A cooling coil stands in a chiller's bath, and at present only its two ends hold it. Design a support, to be used three times around the coil, that fixes every turn and carries the weight to the floor.

Measure from the bath's floor, on the coil's axis. The coil is 10 mm tube with a 0.9 mm wall, wound at 92 mm radius with 12 mm pitch. The centre of its lowest turn is 26 mm up, that of its highest 92 mm. It weighs 0.7 kg. Bath and coil are 316 stainless steel.

The nearest bath wall is 115 mm from the axis, with a 12 mm radius at the floor. A pump hangs inside the coil, from 14 mm above the floor upward.

The liquid is stirred water, glycol or ethanol, −20 to 70 °C. Nothing may rattle or work loose. We need 6,000 a year.

Each stay carries about 0.23 kg, so stiffness and joining matter more than strength. I make it from 316, like its neighbours, so that it can be welded to both and resists the same liquid. It is a 16 mm wide strip of 2 mm sheet, laser-cut with a single bend.

The upright's inner face is 97 mm from the axis, exactly the coil's outside, so it touches each turn and can be tacked there. It ends 97 mm above the floor, level with the top of the highest turn.

The foot is 22 mm long and points inward. Outward, only 4 mm of flat floor remains before the corner radius where the wall is nearest. At 2 mm high, the foot also passes well below the pump.

CAD program (build123d, mm):

```python
"""Coil stay. Stands on the bath's floor and is tacked to every turn of the coil; about the coil's axis.
Heights count from the ground under the chiller, so the bath's floor is at z = 266.9."""

from build123d import *

SKIN, SHEET, PLATE = 1, 1.5, 2  # sheet thicknesses
DECK_Z = 420
BATH_H = 150
GASKET_SET = 1.6
BATH_Z = DECK_Z - SHEET - GASKET_SET
BATH_BOTTOM = BATH_Z - BATH_H - SKIN
COIL_D = 10
COIL_R = 92
COIL_PITCH = 12
COIL_TURNS = 5.5
COIL_Z = 293
STAY_W = 16


def front(y):
    """Sketches in x and z; faces the front."""
    return Plane.XZ.offset(-y)


def strip(plane, corners, length, t, radii=None):
    """Bent sheet. The corners run along one face with the metal on their left; radii are inside the bends."""
    points = [Vector(*c) for c in corners]
    ways = [(b - a).normalized() for a, b in zip(points, points[1:])]
    lefts = [Vector(-w.Y, w.X) for w in ways]
    far = [p + (a + b) * t / (1 + a.dot(b)) for p, a, b in zip(points, lefts[:1] + lefts, lefts + lefts[-1:])]
    turns = [(r, a.cross(b).Z > 0) for r, a, b in zip(radii or [t] * len(ways), ways, ways[1:])]
    with BuildPart() as bent:
        with BuildSketch(plane):
            with BuildLine():
                FilletPolyline(*points, radius=[r + t * left for r, left in turns])
                FilletPolyline(*far, radius=[r + t * (not left) for r, left in turns])
                Line(points[0], far[0])
                Line(points[-1], far[-1])
            make_face()
        extrude(amount=length, dir=plane.z_dir)
    return bent.part


radius, floor = COIL_R + COIL_D / 2 + PLATE, BATH_BOTTOM + SKIN

result = strip(front(STAY_W / 2), [(radius - 22, floor), (radius, floor), (radius, COIL_Z + COIL_TURNS * COIL_PITCH + COIL_D / 2)], STAY_W, PLATE)
```
